Each carbon rod of a fast delta robot needs an end that holds a ball socket and a spring linkage. Every gram is swung 120 times a minute.

Datum: the ball's centre. The rod runs along z, and the ball's stud comes in along x.

- Plastic socket, pressed in along x: 17 mm across from x = 2.5 to −5, then 13 mm to −8.5. It must be possible to push it out from behind.
- The stud tilts 42 degrees to any side.
- Tube: 17 mm outside, starting at z = 50.
- Linkage: a 5 mm cross pin along y at z = 36. Its bushes have 10 mm flanges whose inner faces lie 8.6 mm either side of the middle, and they swing 42 degrees.
- Load: 600 N along the rod, both ways.
- Wash water, above food. 1200 a year.

Low mass and corrosion point to aluminium. I turn the end from 6061 bar, mill the flats and pockets, and anodise it.

The body is 21 mm across, which leaves a 1.9 mm wall round the tube's 17.2 mm bore. The tube is glued over 16 mm: 600 N on π × 17 × 16 = 854 mm² is 0.7 MPa of shear. The far end is a dome of 12.25 mm radius round the socket.

The front of the head is cut away to a flat at x = 2.5, level with the socket's rim, so that the stud can tilt. The flat runs to z = 17 and then out in a 5 mm radius.

At the cross pin, two flats 17 mm apart give the bush flanges 0.1 mm of play. They are 13 mm long, with rounded run-outs. Behind the socket, a 4 mm threaded hole lets a worn one be pushed out, and takes a plug in service.

CAD program (build123d, mm):

```python
"""Rod end. The ball's centre is the origin; z runs along the rod, x toward the other rod of the pair."""

from build123d import *

LEAD_IN = 0.5
HEAD_R, END_D, END_L, END_FLAT, END_FLAT_L, END_RUNOUT = 12.25, 21, 66, 2.5, 17, 5
TUBE_D = 17
TUBE_START = 50
GLUE_GAP = 0.2
SOCKET_STEPS = ((17, 5), (13, 8.5))  # across, depth behind the ball's centre
PIN_AT = 36
PIN_D = 5
PIN_FLAT = 8.5
PIN_FLAT_L = 13
SCALLOP_R = 5
PORT_ANGLE = 42
PORT_D = 7
GROMMET_D = 8.5
GROMMET_SEAT = 5


def disc(d, z0, z1, at=((0, 0),), plane=Plane.XY, mode=Mode.ADD):
    """Adds round stock between two levels of a plane."""
    with Locations(*[plane.location * Pos(x, y, (z0 + z1) / 2) for x, y in at]):
        Cylinder(d / 2, abs(z1 - z0), mode=mode)


def bore(d, z0, z1, at=((0, 0),), plane=Plane.XY):
    disc(d, z0, z1, at, plane, Mode.SUBTRACT)


def rims(part, d, *levels):
    """The circular edges of that diameter at those heights."""
    return [e for e in part.edges().filter_by(GeomType.CIRCLE) if abs(e.radius - d / 2) < 0.001 and any(abs(e.arc_center.Z - z) < 0.001
                                                                                                        for z in levels)]


ALONG_X = Plane.YZ  # places are (y, z), levels are x
ALONG_Y = Plane.ZX  # places are (z, x), levels are y
PORT = Pos(0, 0, TUBE_START) * Rot(0, PORT_ANGLE - 180, 0)  # z runs out of a wired rod end along its cable
wired = False

with BuildPart() as part:
    Sphere(HEAD_R)
    disc(END_D, 0, END_L)
    bore(TUBE_D + GLUE_GAP, TUBE_START, END_L)
    chamfer(rims(part, END_D, END_L) + rims(part, TUBE_D + GLUE_GAP, END_L), LEAD_IN)
    with BuildSketch(Plane.XZ):
        with Locations((END_FLAT, END_FLAT_L + END_RUNOUT)):
            RectangleRounded(END_D, END_L, END_RUNOUT, align=(Align.MIN, Align.MAX))
    extrude(amount=END_D, both=True, mode=Mode.SUBTRACT)
    with BuildSketch(ALONG_X):
        with Locations(*[(s * (PIN_FLAT + 10), PIN_AT) for s in (-1, 1)]):
            RectangleRounded(20, PIN_FLAT_L + 2 * SCALLOP_R, SCALLOP_R)
    extrude(amount=END_D, both=True, mode=Mode.SUBTRACT)
    for d, depth in SOCKET_STEPS:
        bore(d, -depth, END_FLAT, plane=ALONG_X)
    bore(4, -END_D, 0, plane=ALONG_X)
    bore(PIN_D, -END_D, END_D, [(PIN_AT, 0)], ALONG_Y)
    if wired:
        bore(PORT_D, -2, END_L / 2, plane=Plane(PORT))
        bore(GROMMET_D, GROMMET_SEAT, END_L / 2, plane=Plane(PORT))

result = part.part
```
